Each end of a linear track needs a block that catches the carriage if it overruns. Heights count from the rails' tops, and widths from the track's middle.

- Two shock absorbers strike the block 26 mm to either side, 8.5 mm up. Their rods are 3.5 mm thick and their collars 12 mm. Together they push with up to 2 kN.
- The rails' tops lie between 20 and 32.5 mm to either side.
- Between them, 3 mm lower, lies a thin cover strip on solid metal. The block must clamp it.
- The base below has a reamed 8 mm hole in the middle and M6 clearance holes 11 mm to either side. From its underside to the strip's top is 17 mm.
- Fittings under the moving tray pass 23 mm up.
- No fastener may show on top. 40 blocks are made a year.

The blow is a shear load along the track, so I give it to an 8 mm dowel pressed into the block: 2,000 N over 50 mm² is 40 MPa in shear. Two M6 screws from below only hold the block down. The push acts 11.5 mm above the foot's underside, so tipping about the block's outer edge gives 2,000 x 11.5 / 12.5 = 1.8 kN, or 920 N a screw.

The body is 72 x 25 x 21 mm. Its height leaves 2 mm under the passing fittings, and its width spans both rails. A foot of 36 x 14 mm reaches 3 mm down to the strip, so the screws clamp through solid metal and hold the strip's end as well.

It is milled from 6061 in two set-ups: profile and cross holes from the inner face, then foot, reliefs, threads and dowel hole from below. The M6 threads are 10.5 mm deep and blind, so the top stays closed. Two 8 mm holes run through along the track, only 0.1 mm clear of where the rods strike, and the two top edges in that direction have 2 mm chamfers.

The part in CadQuery (millimetres):

```python
"""End stop. Its foot stands on the cover strip and the solid metal under it, so the screws clamp through solid; a dowel takes the blow."""

import cadquery as cq

PITCH = {2: 0.4, 2.5: 0.45, 3: 0.5, 4: 0.7, 5: 0.8, 6: 1, 8: 1.25, 12: 1, 16: 1.5, 20: 1.5}
TAP_DRILL = {2.5: 2.05, 3: 2.5, 4: 3.3, 5: 4.2, 6: 5, 8: 6.8, 12: 11, 16: 14.5, 20: 18.5}
LEAD_IN = 0.3
BASE_Z = 170
BASE_H = 40
RIB_W = 40
RIB_H = 3.7
SEAT_Z = BASE_Z + BASE_H
RAIL_H = 14
RAIL_TOP = SEAT_Z + RAIL_H
MAGNET_BACK = 4
MAGNET_T = 3
MAGNET_Z = SEAT_Z + RIB_H
STRIP_Z = MAGNET_Z + MAGNET_BACK + MAGNET_T
STRIP_T = 0.3
STOP_W, STOP_T, STOP_H, STOP_CHAMFER, STOP_RELIEF = 72, 25, 21, 2, 1.5
STOP_HOLE_XS, STOP_HOLE_H, STOP_HOLE = (-28, 28), 14, 8
STOP_FOOT, STOP_FOOT_H, RELIEF_R = (36, 14, 3), RAIL_TOP - STRIP_Z - STRIP_T, 3.2
STOP_SCREW_XS, STOP_THREAD, STOP_DOWEL, STOP_DOWEL_SET, STOP_PRESS = (-11, 11), 10.5, 8, 10, -0.03


def tapped(work, points, size, depth):
    """A blind thread, drilled three pitches deeper."""
    return (
        work.pushPoints(points)
        .hole(size, depth)
        .pushPoints(points)
        .hole(TAP_DRILL[size], depth + 3 * PITCH[size])
    )


def reamed(work, points, d, depth):
    return work.pushPoints(points).cskHole(d, d + 2 * LEAD_IN, 90, depth)


relief = (
    cq.Workplane("XY")
    .pushPoints([(0, -STOP_T / 2), (0, STOP_T / 2)])
    .rect(RIB_W, STOP_T - STOP_FOOT[1])
    .extrude(STOP_RELIEF)
    .edges("|Z")
    .fillet(RELIEF_R)
)
foot = (
    cq.Workplane("XY")
    .rect(STOP_FOOT[0], STOP_FOOT[1])
    .extrude(-STOP_FOOT_H)
    .edges("|Z")
    .fillet(STOP_FOOT[2])
)

stop = (
    cq.Workplane("XY")
    .box(STOP_W, STOP_T, STOP_H, centered=(True, True, False))
    .faces(">Z")
    .edges("|Y")
    .chamfer(STOP_CHAMFER)
    .cut(relief)
    .union(foot)
)
stop = (
    stop.faces("<Y")
    .workplane(origin=(0, 0, STOP_HOLE_H))
    .pushPoints([(x, 0) for x in STOP_HOLE_XS])
    .hole(STOP_HOLE)
)

under = stop.faces("<Z").workplane(origin=(0, 0, 0))
stop = tapped(under, [(x, 0) for x in STOP_SCREW_XS], 6, STOP_THREAD)
stop = reamed(stop, [(0, 0)], STOP_DOWEL + STOP_PRESS, STOP_DOWEL_SET + 1)

result = stop
```
